Visitors can reach the gap between an exhibit's enclosure and its mould, where a nozzle heater runs at 255 °C. Cover it from above, behind and in front, to ISO 13857, yet let heat and fumes rise.

Datum: the nozzle's axis, 62 mm above the table, and the enclosure's outer face. The mould's platen begins 44 mm out and moves up to 2 mm further when hot. Its foot, a 3 mm angle on 1 mm shims, is 30 mm wide and reaches 31 mm above the table. We need five hoods a year.

The heater is 33 mm across, and a clamp reaches 35 mm up and sideways. A plate on the enclosure, 100 mm wide, rises 50 mm above the axis. M4 nuts can sit in the enclosure's rail, 12.5 mm above the table.

The heater must stay visible: a clear front pane, 39 mm long, takes two M3 screws 11 mm out, 38 mm above and below the axis.

The hood hangs from the enclosure alone, because the platen moves. It is 43 mm long and stops 1 mm short of the cold platen.

At 104 mm wide and 52 mm above the axis, it passes round the 100 mm plate. Two flanges turn outward beyond that plate and take M4 screws at ±65 mm.

Heat leaves through eleven slots in the top, 28 x 4 mm. A 4 mm slot needs only 2 mm to the hazard under ISO 13857; the clamp is 15 mm below.

The front is cut away except for a 12 mm lip and a 16 mm stile, which holds the pane's two M3 threads. The bottom edge clears the table by 6 mm, and the rear wall is stepped round the foot's upright leg.

Stainless 304, 1.52 mm thick, stands the heat without a coating and conducts little. It is laser-cut, then the flanges are folded before the sides.

CAD program (OpenSCAD, mm):

```openscad
// Nozzle hood.

$fn = 96;
eps = 0.01;

BOTH = [-1, 1];
CLEAR_4 = 4.5;
DECK_L = 1200;
DECK_Z = 640;
PROFILE = 25;
GUARD_L = 911;
GUARD_X = (DECK_L - GUARD_L) / 2;
POST_X = GUARD_X - (GUARD_L - PROFILE) / 2;
AXIS_Z = 702;
AXIS_H = AXIS_Z - DECK_Z;
// a hood between enclosure and platen keeps fingers off the nozzle and its heater
HOOD_W = 104;
HOOD_TOP = 52;
HOOD_T = 1.52;
HOOD_PLAY = 1;
HOOD_GAP = 6;
HOOD_FLANGE = [20, 80];
HOOD_SCREW_Y = 65;
HOOD_LIP = 12;
HOOD_STILE = 16;
// heat and fumes rise through these; too narrow for a finger (ISO 13857)
HOOD_SLOT = [28, 4];
HOOD_SLOT_PITCH = 8;
HOOD_SLOTS = 11;
HOOD_PANE_SCREW = [11, 38];
FIXED_X = -355;
PLATEN_FOOT = 30;
PLATEN_FOOT_T = 3;

HOOD_X = POST_X - PROFILE / 2;
HOOD_L = HOOD_X - FIXED_X - HOOD_PLAY;
HOOD_BOTTOM = HOOD_GAP - AXIS_H;
HOOD_STEP = PLATEN_FOOT - PLATEN_FOOT_T;  // hood and pane step round the platen's foot

t = HOOD_T;
half = HOOD_W / 2;
flange = HOOD_FLANGE[0];
high = HOOD_FLANGE[1];
corner_r = 4;

// A box between the limits x, y and z.
module block(x, y, z) {
    translate([x[0], y[0], z[0]])
        cube([x[1] - x[0], y[1] - y[0], z[1] - z[0]]);
}

// A rectangle that reaches a and b back from the origin, where its corner is round.
module corner(a, b, r) {
    hull() {
        translate([-r, -r]) circle(r);
        translate([-a, -b]) square([a - r, b]);
        translate([-a, -b]) square([a, b - r]);
    }
}

// The section of a bent sheet, with its outer corner at the origin.
module bent(a, b) {
    difference() {
        corner(a, b, 2 * t);
        translate([-t, -t]) corner(a, b, t);
    }
}

// Half of the top, with the side that is bent down from it.
module side() {
    translate([-HOOD_L, 0, 0])
        rotate([90, 0, 90])
            linear_extrude(HOOD_L - 2 * t)
                translate([half, HOOD_TOP])
                    bent(half + 1, HOOD_TOP - HOOD_BOTTOM);
}

// The flange against the enclosure, with its outer corners rounded.
module side_flange() {
    intersection() {
        translate([0, half - t, HOOD_BOTTOM - eps])
            linear_extrude(high + 2 * eps)
                mirror([0, 1])
                    bent(3 * t, flange + 2 * t + eps);
        translate([-4 * t, 0, HOOD_BOTTOM])
            rotate([90, 0, 90])
                linear_extrude(4 * t + eps)
                    offset(corner_r) offset(delta = -corner_r)
                        square([half + t + flange, high]);
    }
}

module slot(size, depth) {
    linear_extrude(depth)
        hull()
            for (s = BOTH)
                translate([s * (size[0] - size[1]) / 2, 0])
                    circle(d = size[1]);
}

// drawn about the nozzle's axis; x = 0 is the enclosure's outer face, and the platen lies toward -X
difference() {
    union() {
        for (m = [0, 1])
            mirror([0, m, 0]) {
                side();
                side_flange();
            }
    }

    // the pane covers this
    block([-HOOD_L - eps, -HOOD_STILE], [-half - eps, 0],
          [HOOD_BOTTOM - eps, HOOD_TOP - HOOD_LIP]);
    block([-HOOD_L - eps, PLATEN_FOOT_T - HOOD_L], [0, half + eps],
          [HOOD_BOTTOM - eps, HOOD_BOTTOM + HOOD_STEP]);

    for (i = [0 : HOOD_SLOTS - 1])
        translate([-(HOOD_L + 2 * t) / 2,
                   (i - (HOOD_SLOTS - 1) / 2) * HOOD_SLOT_PITCH,
                   HOOD_TOP - t - eps])
            slot(HOOD_SLOT, t + 2 * eps);

    for (s = BOTH) {
        translate([-t - eps, s * HOOD_SCREW_Y, PROFILE / 2 - AXIS_H])
            rotate([0, 90, 0])
                cylinder(d = CLEAR_4, h = t + 2 * eps);
        translate([-HOOD_PANE_SCREW[0], -half + t + eps, s * HOOD_PANE_SCREW[1]])
            rotate([90, 0, 0])
                cylinder(d = 3, h = t + 2 * eps);  // M3
    }
}
```
